Design the lower body of a vacuum gripper. Heights are from its underside, x and y from its centre.

It carries 221 N from tooling below (four M6, 72 mm square) to four 9 mm posts with M4 screws, on a 72 mm square, feet at 30 mm.

Also below: four M13 × 0.75 port inserts on a 35 mm square, each with a 12 × 1 O-ring under its rim and a 12 mm filter and seal behind it, up to 8 mm deep; and a 14 × 3 mm exhaust silencer in the centre. Air passes through the floor at these five places.

Inside: a valve block, 80 mm square with its four corners cut out beyond x = ±29.5 and y = ±29 and R4.4 on the corners this leaves, on M3 screws at (−34.5, 0), (−25, ±35.5), (35.5, ±24) and 3 mm dowels at (−17, 6), (8, −6). Pump and motor lie on it, within the same square and clear of the same corners.

On top, at 51 mm: a foam gasket, 2 mm thick when fitted, and on it a cover 100 mm square, R10 corners, with ribs for a 94 mm square mouth.

IP54, light weight, 1,500 a year.

The body has to be light, vacuum-tight and accurate on both faces of its floor. I mill it from 6061-T6 in two set-ups and anodise it.

The insert seats are 8 mm deep, so the floor is 9 mm, with a 6 mm air hole through the last millimetre. Three pockets beside the seats go down to a 3 mm floor to save weight. The M3 holes are blind, 6.5 mm deep, so they don't open the room to the outside.

The outside grows from an 86 mm skirt to the cover's 100 mm. The room follows it in six steps, from 81 to 94 mm, which keeps at least 2 mm of wall without milling a curved inside.

The lower corners stay solid up to 31 mm. These ledges carry the posts in bores 1 mm deep, so a post can't shift sideways and its load goes straight down into the corner where the M6 screw sits.

The model, in FreeCAD:

```python
"""Housing."""

import math
import FreeCAD as App
import Part
from FreeCAD import Vector

M3 = (3, 0.5)
M4 = (4, 0.7)
M6 = (6, 1)
M13 = (13, 0.75)
DOWEL_SLIP = 3.05
DOWEL_DEPTH = 4.5
GLAND_LEAD = 20
SCREW_SQUARE = 72
CORE_W, HOUSING_H = 80, 51
SKIRT_R, SKIRT_H, WAIST_R, SHOULDER_R = 3, 14, 30, 10
FLOOR_T, LEDGE_H = 9, 31
ROOM_STEPS = [(FLOOR_T, 81), (24, 85), (28, 88), (LEDGE_H, 90), (35, 92), (40, 94)]  # height and width
SUMPS, SUMP_FLOOR = [((29.5, 0), 21.6, 12), ((-4.5, 32.9), 30, 14.8), ((-4.5, -32.9), 30, 14.8)], 3  # centre and size; they lighten the floor
SUMP_R = 5.3
ROOM_R = 6.5
MOUTH_R = 7
PORT_SQUARE = 35
PLATE_TAP_DEPTH, FLOOR_TAP_DEPTH, PORT_TAP_DEPTH = 7.5, 6.5, 6
DASH_L, DASH_W, DASH_DEPTH = 8.5, 1, 0.2
SILENCER_D = 14
SILENCER_T = 3
SILENCER_RECESS = 2
SILENCER_CHAMFER = 0.7
PLENUM_D, PLENUM_H, AIR_HOLE_D = 12, 1.5, 6
INSERT_AF = 14
INSERT_SEAT_H = 8
INSERT_SEAT_D = 12.25
INSERT_RELIEF_W = 1.3
INSERT_GLAND_D = 13.6
INSERT_MOUTH_D = INSERT_AF  # the O-ring's lead-in, which the insert's hexagon covers
INSERT_LEAD_H = (INSERT_MOUTH_D - INSERT_GLAND_D) / 2 / math.tan(math.radians(GLAND_LEAD))
POST_SQUARE = 72
POST_D = 9
POST_SEAT = 1
POST_BOSS_R = 5.5
POST_TAP_DEPTH = 9.5
MANIFOLD_SCREWS = [(-34.5, 0), (-25, 35.5), (-25, -35.5), (35.5, 24), (35.5, -24)]
PUMP_X = -4.5
CASE_DOWELS = [(-12.5, 6), (12.5, -6)]
UP = Vector(0, 0, 1)


def square(side):
    """The corners of a centred square."""
    return [(x * side / 2, y * side / 2) for x, y in ((1, 1), (-1, 1), (-1, -1), (1, -1))]


def line(a, b):
    return Part.LineSegment(a, b).toShape()


def arc(a, b, c):
    return Part.Arc(a, b, c).toShape()


def rounded_face(corners):
    """A face with right-angled corners, each given as x, y and radius."""
    arcs = []
    for i, (x, y, r) in enumerate(corners):
        p = Vector(x, y, 0)
        before = Vector(corners[i - 1][0], corners[i - 1][1], 0)
        after = corners[(i + 1) % len(corners)]
        after = Vector(after[0], after[1], 0)
        start = p + (before - p).normalize() * r
        end = p + (after - p).normalize() * r
        centre = start + end - p
        arcs.append((start, centre + (p - centre).normalize() * r, end))
    edges = []
    for i, (start, middle, end) in enumerate(arcs):
        edges.append(line(arcs[i - 1][2], start))
        edges.append(arc(start, middle, end))
    return Part.Face(Part.Wire(edges))


def rounded_rectangle(length, width, radius):
    return rounded_face([(x * length / 2, y * width / 2, radius) for x, y in square(2)])


def slot(length, width):
    """A centred slot along x."""
    x, r = (length - width) / 2, width / 2
    return Part.Face(Part.Wire([
        line(Vector(-x, -r, 0), Vector(x, -r, 0)),
        arc(Vector(x, -r, 0), Vector(x + r, 0, 0), Vector(x, r, 0)),
        line(Vector(x, r, 0), Vector(-x, r, 0)),
        arc(Vector(-x, r, 0), Vector(-x - r, 0, 0), Vector(-x, -r, 0)),
    ]))


def housing_profile():
    """Edge radius, skirt, hollow waist and round shoulder, measured out from the core."""
    lean = 2 * math.atan((SHOULDER_R - SKIRT_R) / (HOUSING_H - SKIRT_H))
    bulge_r = (HOUSING_H - SKIRT_H) / math.sin(lean) - WAIST_R

    def waist(angle):
        return Vector(SKIRT_R + WAIST_R * (1 - math.cos(angle)), 0, SKIRT_H + WAIST_R * math.sin(angle))

    def shoulder(angle):
        return Vector(SHOULDER_R - bulge_r * (1 - math.cos(angle)), 0, HOUSING_H - bulge_r * math.sin(angle))

    turn = waist(lean)
    foot = Vector(0, 0, 0)
    top = Vector(0, 0, HOUSING_H)
    diagonal = SKIRT_R * math.sqrt(0.5)
    return Part.Face(Part.Wire([
        arc(foot, Vector(diagonal, 0, SKIRT_R - diagonal), Vector(SKIRT_R, 0, SKIRT_R)),
        line(Vector(SKIRT_R, 0, SKIRT_R), waist(0)),
        arc(waist(0), waist(lean / 2), turn),
        arc(turn, shoulder(lean / 2), shoulder(0)),
        line(shoulder(0), top),
        line(top, foot),
    ]))


def room_outline(height, width):
    """One step of the pocket; the three lowest leave a ledge for a load post in each corner."""
    if height >= LEDGE_H:
        return rounded_rectangle(width, width, MOUTH_R)
    wall, post = width / 2, POST_SQUARE / 2 - POST_BOSS_R
    quarter = [(wall, post, ROOM_R), (post, post, 3), (post, wall, ROOM_R)]
    corners = []
    for _ in range(4):
        corners += quarter
        quarter = [(-y, x, r) for x, y, r in quarter]
    return rounded_face(corners)


MANIFOLD_DOWELS = [(PUMP_X + x, y) for x, y in CASE_DOWELS]

side = housing_profile().translated(Vector(CORE_W / 2, CORE_W / 2, 0))
flank = side.extrude(Vector(0, -CORE_W, 0))
corner = side.revolve(Vector(CORE_W / 2, CORE_W / 2, 0), UP, 90)
housing = Part.makeBox(CORE_W, CORE_W, HOUSING_H, Vector(-CORE_W / 2, -CORE_W / 2, 0))
housing = housing.multiFuse([s.rotated(Vector(0, 0, 0), UP, angle)
                             for angle in (0, 90, 180, 270) for s in (flank, corner)]).removeSplitter()

for height, width in ROOM_STEPS:
    room = room_outline(height, width).translated(Vector(0, 0, height))
    housing = housing.cut(room.extrude(Vector(0, 0, HOUSING_H))).removeSplitter()

for (x, y), length, width in SUMPS:
    sump = rounded_rectangle(length, width, SUMP_R).translated(Vector(x, y, SUMP_FLOOR))
    housing = housing.cut(sump.extrude(Vector(0, 0, FLOOR_T)))

cuts = []
for x, y in square(PORT_SQUARE):  # port seats
    p = Vector(x, y, 0)
    cuts += [
        Part.makeCylinder(INSERT_GLAND_D / 2, INSERT_RELIEF_W, p),
        Part.makeCone(INSERT_MOUTH_D / 2, INSERT_GLAND_D / 2, INSERT_LEAD_H, p),
        Part.makeCylinder(M13[0] / 2, PORT_TAP_DEPTH, p),
        Part.makeCylinder(INSERT_SEAT_D / 2, INSERT_SEAT_H, p),
        Part.makeCylinder(AIR_HOLE_D / 2, FLOOR_T, p),
    ]
cuts += [  # exhaust
    Part.makeCylinder(SILENCER_D / 2, SILENCER_RECESS + SILENCER_T),
    Part.makeCone(SILENCER_D / 2 + SILENCER_CHAMFER, SILENCER_D / 2, SILENCER_CHAMFER),
    Part.makeCylinder(PLENUM_D / 2, SILENCER_RECESS + SILENCER_T + PLENUM_H),
    Part.makeCylinder(AIR_HOLE_D / 2, FLOOR_T),
]
for x, y in square(SCREW_SQUARE):
    cuts.append(Part.makeCylinder(M6[0] / 2, PLATE_TAP_DEPTH, Vector(x, y, 0)))
for y in (-PORT_SQUARE / 2, PORT_SQUARE / 2):  # a dash between the ports of each channel
    cuts.append(slot(DASH_L, DASH_W).translated(Vector(0, y, 0)).extrude(Vector(0, 0, DASH_DEPTH)))
for x, y in MANIFOLD_SCREWS:
    cuts.append(Part.makeCylinder(M3[0] / 2, FLOOR_TAP_DEPTH, Vector(x, y, FLOOR_T - FLOOR_TAP_DEPTH)))
for x, y in MANIFOLD_DOWELS:
    cuts.append(Part.makeCylinder(DOWEL_SLIP / 2, DOWEL_DEPTH, Vector(x, y, FLOOR_T - DOWEL_DEPTH)))
for x, y in square(POST_SQUARE):
    depth = POST_SEAT + POST_TAP_DEPTH
    cuts.append(Part.makeCylinder(POST_D / 2, POST_SEAT, Vector(x, y, LEDGE_H - POST_SEAT)))
    cuts.append(Part.makeCylinder(M4[0] / 2, depth, Vector(x, y, LEDGE_H - depth)))
for tool in cuts:
    housing = housing.cut(tool)

result = housing.removeSplitter()
Part.show(result)
```
